- One of two upright supports that carry a field robot's tool lift on a cross beam. Datum: centre of the lower arm pin; y rearward, z up, in mm.
- Arm pins, 25 diameter, pass through at (0, 0) and (0, 170). A keeper takes an M10 screw at (0, 85).
- The beam is an 80 square tube centred at (152, -40).
- A 60 square tie joins the two supports at (-208, 290).
- The lift ram pulls midway between them at (-288, 290), with up to 14 kN for the pair, forward and 24° to 46° downward.
- A snagged tool can put 23 kN on one pin hole.
- A cloth cover lies 356 above the datum.
- Outdoors, in mud and rain. 40 a year.

Everything this support meets lies in one plane, so a single laser-cut plate does the job. I take 12 mm S355. The snag then gives 23,000 / (25 × 12) = 77 MPa of bearing pressure in a pin hole. The laser cuts the two pin holes undersize. They are bored to 25 through both supports together, once these are welded to the beam and the tie, because welding would pull finished holes out of line.

The plate surrounds the beam instead of standing on it. The window is 81 mm square, so the plate threads on from the beam's end, hangs on its upper face and can be welded all round. That matters because the lift twists the beam.

From the upper pin a nose reaches forward to the tie. Where it leaves the body it is about 145 mm deep. Half the ram's pull, 7 kN on a lever of about 0.2 m, makes 1.4 kNm there, or 33 MPa. The nose ends at 335 mm, which leaves 21 mm under the cloth. The keeper's hole is tapped M10 in the plate itself.

The model, in FreeCAD:

```python
"""Lift tower. Drawn lying flat about the lower arm's pin: X is the brief's y, Y is its z, and the thickness runs along Z."""

from math import acos, cos, radians, sin, tan

import FreeCAD as App
import Part
from FreeCAD import Vector

PLAY = 0.5


def polar(centre, length, angle):
    return (centre[0] + length * cos(radians(angle)), centre[1] + length * sin(radians(angle)))


DECK_Z = 1100
DECK_T = 10
BEAM = 80
BEAM_WALL = 4
MID_BEAM_Y = 290
DECK_TOP = DECK_Z + DECK_T
BEAM_Z = DECK_TOP + BEAM / 2
ARM_L = 1000
ARM_RISE = 4
LINK_GAP = 170
CHEEK_T = 12
ARM_NOSE = (-860, 1120)
ARM_PIVOT = polar(ARM_NOSE, ARM_L, ARM_RISE)
ARM_PIN_D = 25


def corners(points, radii):
    """Lines through points, with an arc at each corner that has a radius."""
    stops = []
    for k, (p, r) in enumerate(zip(points, radii)):
        if not r:
            stops.append([p])
            continue
        a = (points[k - 1] - p).normalize()
        b = (points[(k + 1) % len(points)] - p).normalize()
        half = acos(a.dot(b)) / 2
        middle = (a + b).normalize()
        stops.append([p + a * (r / tan(half)), p + middle * (r / sin(half) - r), p + b * (r / tan(half))])
    edges = []
    for k, stop in enumerate(stops):
        if len(stop) == 3:
            edges.append(Part.Arc(*stop).toShape())
        edges.append(Part.LineSegment(stop[-1], stops[(k + 1) % len(stops)][0]).toShape())
    return Part.Wire(edges)


def outline(*points):
    """A face through (x, y) or (x, y, corner radius)."""
    return Part.Face(corners([Vector(p[0], p[1], 0) for p in points], [p[2] if len(p) > 2 else 0 for p in points]))


def punch(d, points):
    """Cylinders for round holes through the cheek."""
    return [Part.makeCylinder(d / 2, CHEEK_T + 2, Vector(x, y, -1)) for x, y in points]


beam = (MID_BEAM_Y - ARM_PIVOT[0], BEAM_Z - PLAY - ARM_PIVOT[1])
tower = outline((-38, -38, 30), (90, -110, 20), (225, -110, 20), (225, 35, 30), (-25, 335, 20), (-255, 335, 15), (-255, 245, 15), (-38, 190, 20)).extrude(Vector(0, 0, CHEEK_T))

half = BEAM / 2 + PLAY
r = 2 * BEAM_WALL
window = outline((-half, -half, r), (half, -half, r), (half, half, r), (-half, half, r)).extrude(Vector(0, 0, CHEEK_T + 2))
window.translate(Vector(beam[0], beam[1], -1))

tower = tower.cut([window] + punch(ARM_PIN_D, [(0, 0), (0, LINK_GAP)]) + punch(10, [(0, LINK_GAP / 2)]))

result = tower
Part.show(result)
```
